A warehouse robot carries a 4 m mast on two upright foot plates. Each foot needs bracing against sideways bending, at two places along its length.

Datum: the corner where the foot's outer face meets the top of the base plate; y outward, z up.
- The foot is a steel plate 12 mm thick and 392 mm high, with its outer face at y = 0.
- A frame spar has its inner face at y = 49.
- The plastic side shell passes overhead. Its underside is 394.6 mm up at y = 0 and falls outward at 3 degrees. An M5 screw comes through it at y = 29, square to the slope, and needs an anchor here.
- Load: cornering fully loaded at 1 m/s² puts about 500 N m on each foot, shared by its two braces.
- Dry indoor use, in a painted steel frame.
- 800 a year.

The space is a tall strip between foot and spar, so the brace is a plain plate set across the foot, 49 mm wide. It is laser-cut from S235, which welds to foot and base plate without care, and is coated with the frame.

Half of the foot's moment is 250 N m. On 10 mm of thickness the section is 10 x 49² / 6 = 4,000 mm³, which gives 62 MPa against a yield of 235. That ignores the help of the foot plate itself.

The thickness also serves the shell. The top edge is cut at the shell's 3 degrees, so the shell lies flat on it, and an M5 thread is tapped about 12 mm deep into that edge, square to the slope. In 10 mm of plate it keeps 2.5 mm of steel on each side, so no separate bracket is needed.

CAD program (build123d, mm):

```python
"""Gusset, drawn in the robot's frame: the brief's datum lies at y = 363, z = 40, and x = 0 is the middle of the plate's thickness."""

from functools import cache
from math import acos, hypot, radians, tan
from build123d import *

RIGHT = (0, 1, 0)
AFT = (1, 0, 0)
CUT = Mode.SUBTRACT
FOOTED = (Align.CENTER, Align.CENTER, Align.MIN)
PITCH = {3: 0.5, 4: 0.7, 5: 0.8, 6: 1, 8: 1.25, 10: 1.5, 12: 1.75}


def grid(xs, ys, zs):
    """All points of these coordinates; each is a number or several."""
    xs, ys, zs = (v if isinstance(v, (tuple, list, range)) else (v,) for v in (xs, ys, zs))
    return [(x, y, z) for x in xs for y in ys for z in zs]


def moved(points, way, length):
    return [tuple(p + w * length for p, w in zip(point, way)) for point in points]


def facing(point, way):
    """The place of a part whose z points that way; its x stays as near to aft as it can."""
    z = Vector(way).normalized()
    x = Vector(AFT if abs(z.X) < 0.9 else RIGHT)
    return Plane(origin=point, x_dir=x - z * x.dot(z), z_dir=z).location


def rods(points, way, d, length, mode=Mode.ADD):
    with Locations(*[facing(p, way) for p in points]):
        Cylinder(d / 2, length, align=FOOTED, mode=mode)


def holes(points, way, d, depth):
    rods(points, way, d, depth, CUT)


def tapped(points, way, d, depth):
    """Blind tapped holes; the tap drill runs on for three pitches."""
    holes(points, way, d, depth)
    holes(points, way, d - PITCH[d], depth + 3 * PITCH[d])


def outline(points, plane=Plane.XY, inset=0):
    """A polygon on a plane, drawn in by inset; a corner (u, v, r) is rounded."""
    turn = 1 if sum(a[0] * b[1] - a[1] * b[0] for a, b in zip(points, [*points[1:], points[0]])) > 0 else -1
    points = list(points)[::turn]
    corners = []
    for a, b, c in zip([points[-1], *points], points, [*points[1:], points[0]]):
        u, v = (Vector(b[:2]) - Vector(a[:2])).normalized(), (Vector(c[:2]) - Vector(b[:2])).normalized()
        at = Vector(b[:2]) + Vector(-u.Y - v.Y, u.X + v.X) * (inset / (1 + u.dot(v)))
        r = b[2] - inset * (1 if u.cross(v).Z > 0 else -1) if len(b) > 2 else 0
        back = r * tan(acos(u.dot(v)) / 2)
        corners.append((at - u * back, at + (v - u).normalized() * (hypot(r, back) - r), at + v * back) if r > 0 else (at, None, at))
    edges = []
    for (start, middle, end), after in zip(corners, [*corners[1:], corners[0]]):
        edges += [Edge.make_three_point_arc(start, middle, end)] if middle is not None else []
        edges += [Edge.make_line(end, after[0])] if (after[0] - end).length > 1e-6 else []
    return plane * Face(Wire(edges))


def across(x):
    """A plane across x on which a sketch reads (y, z)."""
    return Plane.YZ.offset(x)


def slab(face, way, thickness, mode=Mode.ADD):
    extrude(face, thickness, dir=way, mode=mode)


SHELL = 3
DRAFT = 3
LEAN = tan(radians(DRAFT))
BELLY = 30
BASE_T = 10
FLOOR = BELLY + BASE_T  # top of the base plate
TOP_Z = 440
CHEEK_Y = 318
SPAR_Y = 412
COLUMN_Y = (298, 350)
FOOT_T = 12
FOOT_SHIM = 1  # chosen from 0.5 to 2 to set the columns' gauge and plumb
FOOT_Y = COLUMN_Y[1] + FOOT_SHIM
GUSSET_X, GUSSET_T = (200, 430), 10
SHOULDER_SCREWS, SHOULDER_WAY = grid(GUSSET_X, 392, TOP_Z - (392 - CHEEK_Y) * LEAN), (0, -LEAN, -1)


@cache
def make_gusset():
    y0, y1 = FOOT_Y + FOOT_T, SPAR_Y
    top = lambda y: TOP_Z - SHELL - (y - CHEEK_Y) * LEAN - 0.02
    with BuildPart() as gusset:
        slab(outline([(y0, FLOOR), (y1, FLOOR), (y1, top(y1)), (y0, top(y0))], across(-GUSSET_T / 2)), AFT, GUSSET_T)
        tapped([(0, y, z) for _, y, z in moved(SHOULDER_SCREWS[:1], SHOULDER_WAY, SHELL - 1)], SHOULDER_WAY, 5, 13)
    return gusset.part


result = make_gusset()
```
